Design the cover of a pump motor's terminal box, which is opened to connect the supply and splashed with coolant all day.

Heights are from the underside of the box's floor, at the box's centre. The rim's flat top is 34.5 mm up there and rises at 25° toward the cable end. Seen from above, the rim measures 99 x 108 mm and the box 83 x 92 mm, the longer sides along the slope. The rim is 1.2 mm thick.

Four M4 nuts stand 2 mm proud of it, ±42.5 mm across and ±52 mm along the slope. A foam seal, 3 mm thick when free, lies round the inside of the nuts and over the rim.

The cable, up to 13 mm thick, enters level at 32 mm height and needs room to bend down to terminals at the low end. Keep everything below 80 mm. The cover must be earthed through the nuts' screws. We build 10,000 a year.

A flat cover would lie about 37 mm up at the box's centre, but the cable's top is at 32 + 6.5 = 38.5 mm. So the lid is a dome, 63.5 mm high outside, which leaves the cores room to bend.

It is drawn from 1.2 mm DC01, a soft steel that takes the depth and conducts to earth; paint keeps off rust. Under each screw's head goes a toothed washer, which bites through the paint and so earths the lid. The low end's wall leans 12° and turns into the top with a 28 mm radius, which eases the draw where the dome is deepest.

The dome's side edges are rounded by 13 mm. This also frees the corners of the flange for the screws: with square corners the dome would run into the screw holes. These are 4.5 mm, pierced after drawing.

The flange lands on the nuts and so presses the foam from 3 to 2 mm, never more. A skirt round it clears the rim by 0.8 mm and reaches 1.6 mm below its underside, so splash does not strike the foam directly.

The model, in CadQuery:

```python
"""Lid, drawn in its place on the box.

z = 0 is the underside of the box's floor and +y points to the cable end; the box's centre is at y = BOX_Y.
"""

from math import cos, radians, sin, tan
import cadquery as cq

FOAM_SET = 2
SHEET = 1.2
BOX_W = 83
BOX_L = 92
BOX_Y = -7.5
BOX_CORNER = 14
DIE_R = 2.5
SPLIT_H, SPLIT_ANGLE, LID_H, LID_EDGE, LID_BACK, LID_LEAN = 34.5, 25, 63.5, 13, 28, 12
RIM_W, RIM_L, RIM_R, SKIRT, LID_SCREWS = 103, 112, 7, 6, (85, 104)
SPLIT = cq.Plane(
    origin=(0, BOX_Y, SPLIT_H),
    xDir=(1, 0, 0),
    normal=(0, -sin(radians(SPLIT_ANGLE)), cos(radians(SPLIT_ANGLE))),
)  # top of the box's flange

CLEAR = {4: 4.5, 5: 5.5, 6: 6.6}


def rim_prism(inset):
    """The outline of the lid's flange and skirt, drawn through the whole height of the box."""
    return (
        cq.Workplane("XY", origin=(0, BOX_Y, -20))
        .rect(RIM_W - 2 * inset, RIM_L - 2 * inset)
        .extrude(LID_H + 40)
        .edges("|Z")
        .fillet(RIM_R - inset)
    )


def lid_form(inset):
    """All that lies within the lid's outer skin, or with an inset of one sheet within its inner skin."""
    flange = cq.selectors.ParallelDirSelector(SPLIT.zDir)
    front, back, top = BOX_Y + BOX_L / 2 - inset, BOX_Y - BOX_L / 2 - 3 + inset, LID_H - inset
    half = BOX_W / 2 - inset
    dome = (
        cq.Workplane("YZ", origin=(-half, 0, 0))
        .polyline([(back, 0), (front, 0), (front, top), (back + top * tan(radians(LID_LEAN)), top)])
        .close()
        .extrude(2 * half)
    )
    dome = dome.edges("|X").edges(">Z").edges("<Y").fillet(LID_BACK - inset)
    dome = dome.edges("|X").edges(">Z").edges(">Y").fillet(BOX_CORNER + 1 - inset)
    dome = dome.faces("|X").edges("not <Z").fillet(LID_EDGE - inset)

    above = cq.Workplane(SPLIT).workplane(offset=FOAM_SET + SHEET - inset).rect(300, 300).extrude(200)
    rim = rim_prism(inset).cut(above)
    rim = rim.faces(flange).edges().fillet(2 * SHEET - inset)

    # the dome's foot is the hole in the flange's top face
    body = rim.union(dome)
    foot = body.faces(flange).val().innerWires()[0].Edges()
    return body.newObject(foot).fillet(DIE_R + inset)


below = cq.Workplane(SPLIT).workplane(offset=FOAM_SET + SHEET - SKIRT).rect(300, 300).extrude(-200)
holes = (
    cq.Workplane(SPLIT)
    .workplane(offset=-3 * SHEET)
    .rarray(*LID_SCREWS, 2, 2)
    .circle(CLEAR[4] / 2)
    .extrude(6 * SHEET)
)

result = lid_form(0).cut(below).cut(lid_form(SHEET)).cut(holes)
```
